A spring balancer helps a robot's shoulder. Two nested compression springs sit in an iron barrel and push forward against its front end, which is yours to design. Sizes are in mm, forward from the barrel's mouth.

The barrel is bored 252. A centring ring, 264 across, stands 5.5 out of its mouth, and eight M12 threads lie on a 284 circle. The outer spring is 240 across, of 24 bar, and ends at 77; the inner is 180 across, of 18 bar, and ends at 85. They push with 16 and 10 kN at most, together never with less than 12, and must stay centred.

A 45 rod passes through a bronze bush, 64 across, whose 100 collar bears at 105 with four M6 screws on an 84 circle. The bush takes grease through a side hole 10 behind its collar. The rod's eye comes as near as 119. Air must get in and out as the springs work. Outdoor storage and factory dust; 1,000 a year.

The cap is a deep cup that takes 26 kN on its floor. It is sand-cast in ductile iron, as most of its shape is cored room, with 1.2° of draft outside.

The outside is an octagon about 290 across flats. Its corners give the eight 13.5 tie-screw holes their metal while the flats stay close to the springs.

Two stepped pockets centre the springs by their outsides, with 2 mm of play: 242 across at 77, and 182 at 85. So the floor is 31 thick under the stronger outer spring, which also pushes close to the wall, and 23 under the inner. Across the diameter it bends with about 22 MPa.

A 264 register, 6 deep, fits the centring ring. The 64 bore and four M6 threads take the bush, and a drilled way leads from an M8 nipple thread in one flat to its grease hole. Four 8 mm holes through the floor hold the casting for machining, then let it breathe.

The springs never go slack, so at least 12 kN would throw the cap off as its last tie screws let go, and eight plain screws give no hint of it. So its front has raised letters, 8 high and 1 proud, between the breathing holes and the tie screws: SPRING LOADED, OPEN ONLY IN A PRESS. Spacers at the four holes keep the letters off the table while the casting is machined.

The part in CadQuery (millimetres):

```python
"""Balancer cap. Z points forward, and the barrel's mouth lies at z = 215."""

import math
import cadquery as cq

STOCK, DRAFT = 3, 1.2  # on castings
LEAD = 1
TOOLING_D = 8  # holes by which castings are screwed to the machine's table
POINT_ANGLE = 118


def octagon(across_flats, r):
    return cq.Sketch().regularPolygon(across_flats / 2 / math.cos(math.pi / 8), 8, 22.5).vertices().fillet(r)


def spun(profile):
    """Corners (diameter, z), revolved about Z."""
    return cq.Workplane("XZ").polyline([(d / 2, z) for d, z in profile]).close().revolve(360, (0, 0, 0), (0, 1, 0))


def drill_point(d):
    return d / 2 / math.tan(math.radians(POINT_ANGLE / 2))


NIPPLE, NIPPLE_CORE = 8, 6.8
BARREL_BORE = 252
BARREL_MOUTH = 215
CAP_FLATS = 290
CAP_FLOOR = 300
CAP_FRONT = 320
TIE_HOLES = (284 / 2, 22.5, 360, 8)  # radius, start, angle, count
BUSH_D = 64
BUSH_HOLES = (84 / 2, 45, 360, 4)
SPRING_STEP, PILOT_PLAY = 8, 2  # the step between the springs' seats, and their play in the pockets
OUTER_SPRING, INNER_SPRING = 240, 180  # outer diameters
OUTER_SEAT = CAP_FLOOR - SPRING_STEP
POCKET_DEPTH, CAP_RELIEF_D = 14, 140
WARNING = {"SPRING LOADED,": 94, "OPEN ONLY IN A PRESS": 80}  # cast on the front: each line and its y
LETTER_SIZE, LETTER_RAISE = 11, 1  # of the font, whose capitals are then 8 high

# cap skin
mouth = BARREL_MOUTH - STOCK
height = CAP_FRONT + STOCK - mouth
taper = height * math.tan(math.radians(DRAFT))
cap = (
    cq.Workplane("XY", origin=(0, 0, mouth))
    .placeSketch(
        octagon(CAP_FLATS + 2, 24),
        octagon(CAP_FLATS + 2 - 2 * taper, 24 - taper).moved(cq.Location(cq.Vector(0, 0, height))),
    )
    .loft(ruled=True)
    .faces(">Z").edges().fillet(4)
)

for line, y in WARNING.items():
    cap = cap.union(
        cq.Workplane("XY", origin=(0, y, CAP_FRONT + STOCK))
        .text(line, LETTER_SIZE, LETTER_RAISE, kind="bold", halign="center", valign="center")
    )

# cap room
ledge = OUTER_SEAT - POCKET_DEPTH + 1
outer, inner = (d + PILOT_PLAY - 2 * STOCK for d in (OUTER_SPRING, INNER_SPRING))
cap = cap.cut(spun([
    (0, mouth), (BARREL_BORE + 6, mouth), (BARREL_BORE, ledge - 6), (outer + 7, ledge), (outer + 1, ledge + 4),
    (outer, OUTER_SEAT - STOCK), (inner + 1, OUTER_SEAT - STOCK), (inner, CAP_FLOOR - STOCK), (CAP_RELIEF_D + 2, CAP_FLOOR - STOCK),
    (CAP_RELIEF_D, CAP_FLOOR + 2), (0, CAP_FLOOR + 2),
]))

# breathers
cap = cap.cut(
    cq.Workplane("XY", origin=(0, 0, CAP_FRONT + STOCK))
    .polarArray(120 / 2, 45, 360, 4).circle(TOOLING_D / 2).extrude(-(CAP_FRONT - CAP_FLOOR + 2 * STOCK))
)

# bush face, spot faces, bush screws and bush bore
front = cq.Workplane("XY", origin=(0, 0, CAP_FRONT))
cap = (
    cap.cut(front.circle(104 / 2).extrude(STOCK + 1))
    .cut(front.polarArray(*TIE_HOLES).circle(30 / 2).extrude(STOCK + 1))
    .cut(front.polarArray(*BUSH_HOLES).circle(6 / 2).extrude(CAP_FLOOR - CAP_FRONT))
    .cut(spun([
        (0, CAP_FLOOR - STOCK - 1), (BUSH_D, CAP_FLOOR - STOCK - 1), (BUSH_D, CAP_FRONT - LEAD),
        (BUSH_D + 2 * LEAD, CAP_FRONT), (0, CAP_FRONT),
    ]))
)

# mouth face and register
cap = cap.cut(cq.Workplane("XY", origin=(0, 0, BARREL_MOUTH)).circle(324 / 2).extrude(-(STOCK + 1)))
register = BARREL_BORE + 12
cap = cap.cut(spun([
    (0, BARREL_MOUTH), (register + 2 * LEAD, BARREL_MOUTH), (register, BARREL_MOUTH + LEAD),
    (register, BARREL_MOUTH + 6), (0, BARREL_MOUTH + 6),
]))

# the springs' pockets
cap = cap.cut(
    cq.Workplane("XY", origin=(0, 0, OUTER_SEAT)).circle((OUTER_SPRING + PILOT_PLAY) / 2).extrude(-POCKET_DEPTH)
).cut(
    cq.Workplane("XY", origin=(0, 0, CAP_FLOOR)).circle((INNER_SPRING + PILOT_PLAY) / 2).extrude(-SPRING_STEP)
)

# tie screws
cap = cap.cut(front.polarArray(*TIE_HOLES).circle(13.5 / 2).extrude(BARREL_MOUTH - CAP_FRONT))

# grease nipple and grease way, for the guide bush
nipple_y, nipple_z = CAP_FLATS / 2 - 1, CAP_FRONT - 10
nipple = cq.Workplane("XY", origin=(0, nipple_y, nipple_z))
thread, drilled = 10, 10 + 3 * 1.25
cap = (
    cap.cut(
        nipple.polyline([
            (0, 0), (NIPPLE / 2, 0), (NIPPLE / 2, -thread), (NIPPLE_CORE / 2, -thread),
            (NIPPLE_CORE / 2, -drilled), (0, -drilled - drill_point(NIPPLE_CORE)),
        ]).close().revolve(360, (0, 0, 0), (0, 1, 0))
    )
    .cut(
        nipple.polyline([(0, 0), (6 / 2, 0), (6 / 2, -56), (0, -56 - drill_point(6))])
        .close().revolve(360, (0, 0, 0), (0, 1, 0))
    )
    .cut(
        cq.Workplane("XZ", origin=(0, nipple_y - 56, nipple_z))
        .circle(5 / 2).extrude((CAP_FLATS - BUSH_D) / 2 - 56)
    )
)

result = cap
```
